Two of these sit one above the other in the string of a forehead pendant, each showing a clear stone, so we need 4,000 a year.

The stone is a foiled, faceted glass oval, 5 mm wide, 7 mm long and 1.5 mm high, with a flat back. It varies by 0.1 mm. Take the centre of its back as datum.

On the centre line above, the part hangs on a ring of 0.8 mm round wire that stands square to the stone's face. The ring's bore is 1.7 mm at the tightest, and it must move freely. On the centre line below, a similar wire loop is brazed to the part's edge. Its flat is 0.74 mm wide and 1.75 mm from front to back, centred on the datum plane.

A snag pulls 5 N from top to bottom. Sweat must not reach the foil. Stones are not to be set by hand with tools. Anything we cast needs 1 mm in free walls and floors.

The stone needs a closed back and the ring a closed eye, and lost-wax casting gives both in one piece. The alloy is a lead-free silicon brass with less than 0.05% lead. A common casting brass such as CC754S holds at least 0.5%, ten times the 0.05% that the EU allows in any part of jewellery. Some silicon brasses may hold up to 0.1%, so the order states our limit and asks for the melt's analysis. The floor is 1.0 mm thick, seals the foil and offers π/4 × 5 × 7 = 27 mm² for glue. The seat is 0.15 mm larger all round than the stone, which covers its spread.

The body is 6.5 × 8.6 mm. Its rim narrows to 0.65 mm at the ends and rises only 0.5 mm above the seat, to help it fill. Six crescent leaves stand 0.4 mm higher round it. They are ornament and rise straight up, so the wax leaves its die.

The eye lies in the plane of the face, so the stone looks forward when it hangs on a ring square to it. It is 1.1 mm thick to fill, with a 1.4 mm bore: 1.75 times the wire, and thin enough for the ring's 1.7 mm bore.

CAD program (FreeCAD, mm):

```python
"""Link setting, lost-wax cast in silicon brass with less than 0.05% lead."""

import FreeCAD as App
import Part
from FreeCAD import Vector

LINK_STONE = (5, 7, 1.5)
ROOM = 0.15
EDGE_R, COVE_R = 0.2, 0.15  # top edges; the foot of a seat
FLOOR = 1.0  # the least that fills; the closed back seals the stone's foil and takes the glue
EYE_R, EYE_WIRE = 1.25, 1.1  # a cast eye of 0.8 would not fill
RIM_Z, LEAF_Z = 0.5, 0.9  # top of the rim and of the leaves
LEAF_TIP_R = 0.22
LINK_W, LINK_L, LINK_CORNER_R, LINK_EYE_Y = 6.5, 8.6, 2.9, 5.6
LINK_LEAVES = [((0.45, 4.05), (2.95, 2.3), 0.6, 0.1), ((2.95, 1.5), (2.95, -1.5), 0.25, 0.05),
               ((2.95, -2.3), (0.45, -4.05), 0.6, 0.1)]


def eye(y):
    center = Vector(0, y, 0)
    torus = Part.makeTorus(EYE_R, EYE_WIRE / 2, center)
    return torus.rotated(center, Vector(0, 0, 1), -90)


def sagitta_arc(a, b, sag):
    """An arc from a to b that bulges to the left by sag."""
    left = Vector(0, 0, 1).cross(b - a)
    left.normalize()
    return Part.Arc(a, (a + b) * 0.5 + left * sag, b).toShape()


def leaves(rows):
    """Crescent leaves with rounded tops, on both sides of a rim."""
    part = []
    for a, b, outer, inner in rows:
        a, b = Vector(*a, -FLOOR), Vector(*b, -FLOOR)
        crescent = Part.Face(Part.Wire([sagitta_arc(a, b, outer), sagitta_arc(b, a, -inner)]))
        leaf = crescent.makeOffset2D(LEAF_TIP_R).extrude(Vector(0, 0, FLOOR + LEAF_Z))
        top = max(leaf.Faces, key=lambda f: f.CenterOfMass.z)
        leaf = leaf.makeFillet(EDGE_R, top.Edges)
        part += [leaf, leaf.mirror(Vector(0, 0, 0), Vector(1, 0, 0))]
    return part


def seat(stone):
    """The room for a stone, down to the floor that it is glued to."""
    ellipse = Part.Ellipse(
        Vector(0, stone[1] / 2 + ROOM, 0), Vector(-stone[0] / 2 - ROOM, 0, 0), Vector(0, 0, 0)
    )
    room = Part.Face(Part.Wire(ellipse.toShape())).extrude(Vector(0, 0, stone[2]))
    bottom = min(room.Faces, key=lambda f: f.CenterOfMass.z)
    return room.makeFillet(COVE_R, bottom.Edges)


body = Part.makeBox(LINK_W, LINK_L, FLOOR + RIM_Z, Vector(-LINK_W / 2, -LINK_L / 2, -FLOOR))
corners = [e for e in body.Edges if abs(e.Vertexes[0].Z - e.Vertexes[1].Z) > RIM_Z]
body = body.makeFillet(LINK_CORNER_R, corners)

result = (
    body.fuse(leaves(LINK_LEAVES))
    .removeSplitter()
    .fuse(eye(LINK_EYE_Y))
    .cut(seat(LINK_STONE))
    .removeSplitter()
)
Part.show(result)
```
